- A pair carries a snap-action switch on a box floor. Datum: floor z = 0, rotor axis x = 0, frame's -y face y = 0.
- Floor screws: M5 from below at x = -28 and 34, y = 13.5, on both sides of the box.
- Insulating base: 4.2 mm screws at x = -30 and 53, z = 38.5.
- Rotor journal: 9.8 mm, at z = 89.5.
- A bail rod, 8 mm thick, crosses above both frames on a 28 mm radius about the rotor, 45° each side of the top.
- One frame also holds two fixed 8 mm pins: a spring anchor at x = 0, z = 14.5 and a rotor stop at x = 19.2, z = 95. It must stop an 8 mm crank pin, on a 30 mm radius, 45° each side of straight down.
- The spring loads the anchor with 361 N at y = 21.
- Live copper runs behind the frame from x = -69, at z = 18 to 49, under a hood from z = 45.5 up, whose end wall at x = -72.5 comes down to z = 9.5; a 12 mm finger must not reach it.
- 3,000 a year, indoors.

Both places have their floor holes on the same side of the frame, so one part serves twice. Only one of the pair uses the pin holes and the crank slot.

It is 2.5 mm S355, laser cut with one bend. The laser cuts all the upright's holes in one setting, which fixes the distances between rotor, anchor and stops. The 21.5 mm foot takes pressed-in nuts, since the screws come from below.

The spring pushes down on an overhung pin: 361 N x 18.5 mm = 6.7 N m at the frame's face. The anchor hole is only 14.5 mm above the floor, so that moment has a short way to the foot.

A 9 mm wide curved slot clears the crank pin, and its ends are the bail's stops. The top edge lies 14 mm above the rotor axis, which leaves at least 1.8 mm under the bail rod.

A wing runs out to x = -71.5 in front of the live copper. The gap below it is 10 mm, too low for a 12 mm finger.

CAD program (build123d, mm):

```python
"""Side frame."""

from math import cos, degrees, radians, sin
from build123d import *

SHEET = 1.5
FRAME_T = 2.5
STRIP = 1.2
PLAY = 0.2
M4_CLEAR = 4.5
CLINCH_M5 = 6.4
PIVOT_D = 10
PIN_D = 8
WELD_HOLE = PIN_D + PLAY  # for pins that are welded in, held in a jig
BACK = 41
FLOOR = BACK + SHEET
FRAME_SCREWS = (-122, -60)
DECK = 88
RIB_H = 14
HEEL_X = -94
LINE_RIBS = (-124, -41)
HOOD_X = -166.5
AXIS = Vector(HEEL_X, 0, 132)
FOOT_HOLE = 13.5
SWING = 45
CRANK_R = 30
STOP_R = 20
STOP_ANGLE = 74
ANCHOR_DROP = 75
CUT = Mode.SUBTRACT


def polar(r, angle):
    """A point at an angle clockwise from the sketch's up."""
    return r * sin(radians(angle)), r * cos(radians(angle))


def outline(*corners):
    """A polygon of (x, y) and rounded (x, y, radius) corners."""
    with BuildSketch() as s:
        Polygon(*[c[:2] for c in corners], align=None)
        for x, y, r in (c for c in corners if len(c) == 3):
            fillet(s.vertices().sort_by_distance((x, y, 0))[0], r)
    return s.sketch


def bent(t, *points, r=0):
    """The section of bent sheet about its middle line."""
    r = r or (2 * t if t <= STRIP else t)
    ways = [(Vector(b) - Vector(a)).normalized() for a, b in zip(points, points[1:])]
    sides = {1: [], -1: []}
    for point, a, b in zip(points, ways[:1] + ways, ways + ways[-1:]):
        mitre, turn = Vector(0, 0, 1).cross(a + b) * (t / 2 / (1 + a.dot(b))), a.cross(b).Z
        for side, corners in sides.items():
            x, y, _ = Vector(point) + mitre * side
            corners.append((x, y, r if turn * side > 0 else r + t) if abs(turn) > 1e-6 else (x, y))
    return outline(*sides[-1], *sides[1][::-1])


def track(r, start, end, pin):
    """A curved slot whose ends stop a pin at two angles."""
    short = degrees(0.5 / r)
    with BuildSketch() as s:
        SlotArc(Edge.make_three_point_arc(*[polar(r, a) for a in (start + short, (start + end) / 2, end - short)]), pin + 1)
    return s.sketch


def upright(height):
    """The section of the frame, from its outer corner on the floor."""
    return bent(FRAME_T, (FRAME_T / 2, height), (FRAME_T / 2, FRAME_T / 2), (FOOT_HOLE + 8, FRAME_T / 2))


left, right = LINE_RIBS[0] - 8 - AXIS.X, LINE_RIBS[1] + 8 - AXIS.X
deck, axis, guard = DECK - FLOOR, AXIS.Z - FLOOR, HOOD_X + 1 - AXIS.X  # the guard keeps fingers from the live copper
with BuildPart() as p:
    with BuildSketch(Plane.YZ.offset(guard)):
        add(upright(axis + 20))
    extrude(amount=right - guard)
    with BuildSketch(Plane.XZ):
        add(outline((left, 0), (right - 7, 0), (right - 7, 14, 3), (right, 24, 5), (right, deck, 4), (38, deck, 4), (34, axis + 14, 8),
                    (-14, axis + 14, 8), (left, axis - 14, 8), (left, deck - 1, 3), (guard, deck - 1, 3), (guard, 10, 3), (left, 10, 3)))
        with Locations((0, axis)):
            Circle(PIVOT_D / 2, mode=CUT)
            add(track(CRANK_R, 180 - SWING, 180 + SWING, PIN_D), mode=CUT)
            with Locations(polar(STOP_R, STOP_ANGLE), (0, -ANCHOR_DROP)):
                Circle(WELD_HOLE / 2, mode=CUT)
        with Locations(*[(x - AXIS.X, deck - RIB_H / 2) for x in LINE_RIBS]):
            Circle(M4_CLEAR / 2, mode=CUT)
    extrude(amount=-30, mode=Mode.INTERSECT)
    with Locations(*[(x - AXIS.X, FOOT_HOLE) for x in FRAME_SCREWS]):
        Hole(CLINCH_M5 / 2)

result = p.part
```
